Under a gantry's beam runs a second guide rail that keeps the carriage from rolling forward. This part joins its two guide blocks to the carriage plate. Set x from the carriage's middle, y back from the front rail's seat. The plate's lower edge rests on the part from y = -77 to -55 and is 792 long. It has M6 threads at x = ±130, ±240, ±320 and ±380, and 6 mm dowels at x = ±350, all at y = -65. The blocks sit above the part at x = ±325, y = 44.5, each with M8 threads on 45 along x by 57. Thin shims between block and part are fitted at assembly. Each block pushes level, across the beam, with about 1.6 kN, which acts at the rail's balls, 23 above the part's top. Oily press shop; 100 a year.

The blocks push along the plate, the way a flat plate is stiffest, but 29 mm above its middle, so each also bends it with 1.6 kN x 29 mm = 46 N m. Beside the two holes in a row under a block, at least 120 mm of width is left, and the bending stress there is at most 16 MPa. 6061-T6 yields at 240 MPa, so 12 mm is enough and no ribs are needed. It starts as a laser blank. Its top is faced, because the carriage plate and the shims both sit on it, and then it is drilled and milled round.

The plate reaches back to y = 85 under the blocks. Between them, where nothing mounts, it is cut back to y = 10.

Eight M6 screws, sunk from below, clamp it to the carriage by friction. The first dowel has a round hole. The second has a slot 9 long, so that it fixes the angle without fighting the spacing. The block holes are 9 for M8, which lets each block settle to its rail before it is tightened.

The part in CadQuery (millimetres):

```python
"""Shelf. Reaches under the beam to the blocks of the low rail, which settle to their rail on their shims before they are tightened."""

import cadquery as cq

CLEARANCE = {4: 4.5, 5: 5.5, 6: 6.6, 8: 9, 10: 11, 12: 13.5}
COUNTERBORE = {5: (10, 5.5), 6: (11, 6.5), 8: (15, 9), 10: (18, 11)}  # for ISO 4762
SLIP = 0.02  # a dowel's or spigot's play in its second hole
LEAD = 0.5  # lead-in chamfer
RAIL_25 = dict(w=23, h=22, waist=16.6, pitch=60, screw=6, hole=7, head=11, sink=9)
BLOCK_35 = dict(h=55, gap=7.5, w=70, body=70, flange=12, long=138, steel=106, holes=(72, 50), screw=8, deep=12)
BLOCK_25_FLANGED = dict(h=36, gap=5.5, w=70, body=47, flange=14, long=84, steel=58, holes=(45, 57), screw=8, deep=14)


def grid(us, vs):
    return [(u, v) for u in us for v in vs]


def square(centre, wide, high=None):
    """The corners of a bolt pattern."""
    return grid((centre[0] - wide / 2, centre[0] + wide / 2), (centre[1] - (high or wide) / 2, centre[1] + (high or wide) / 2))


LOW_RAIL_EDGE = 33
LOW_RAIL_Y = LOW_RAIL_EDGE + RAIL_25["w"] / 2
PLATE_T, PLATE_BACK = 20, -BLOCK_35["h"]  # the carriage plate's thickness without the 2 mm shoulder on its front, and its back, which lies on the front rail's blocks
SHOULDER = 2
Z_SEAT = PLATE_BACK - PLATE_T
PLATE_FRONT = Z_SEAT - SHOULDER
WING_X = 396
SHELF_T = 12
SHELF_BACK = 85
SHELF_WAIST = (270, 10)
X_BLOCKS = (-325, 325)
LOW_BLOCK_HOLES = [p for x in X_BLOCKS for p in square((x, LOW_RAIL_Y), *BLOCK_25_FLANGED["holes"])]
PLATE_MIDDLE = PLATE_BACK - PLATE_T / 2
SHELF_SCREWS = grid((-380, -320, -240, -130, 130, 240, 320, 380), [PLATE_MIDDLE])
SHELF_DOWELS, SHELF_SLOT = grid((-350, 350), [PLATE_MIDDLE]), 9  # the first in a hole, the second in a slot

waist, back = SHELF_WAIST
corners = [(-WING_X, PLATE_FRONT), (WING_X, PLATE_FRONT), (WING_X, SHELF_BACK), (waist, SHELF_BACK), (waist - 75, back),
           (75 - waist, back), (-waist, SHELF_BACK), (-WING_X, SHELF_BACK)]
head, sink = COUNTERBORE[6]

shelf = cq.Workplane("XY").polyline(corners).close().extrude(-SHELF_T)
shelf = shelf.edges("|Z").edges("<<Y[1]").fillet(20)
shelf = shelf.edges("|Z").edges(">Y").fillet(6)

shelf = (
    shelf.copyWorkplane(cq.Workplane("XY"))
    .pushPoints(LOW_BLOCK_HOLES).circle(CLEARANCE[8] / 2).cutThruAll()
    .pushPoints(SHELF_SCREWS).circle(CLEARANCE[6] / 2).cutThruAll()
    .pushPoints(SHELF_DOWELS[:1]).cskHole(6 + SLIP, 6 + SLIP + 2 * LEAD, 90)
    .pushPoints(SHELF_DOWELS[1:]).slot2D(SHELF_SLOT, 6 + SLIP).cutThruAll()
)

# the screws' heads sink into the underside
shelf = (
    shelf.copyWorkplane(cq.Workplane("XY", origin=(0, 0, -SHELF_T)))
    .pushPoints(SHELF_SCREWS).circle(head / 2).cutBlind(sink)
)

result = shelf
```
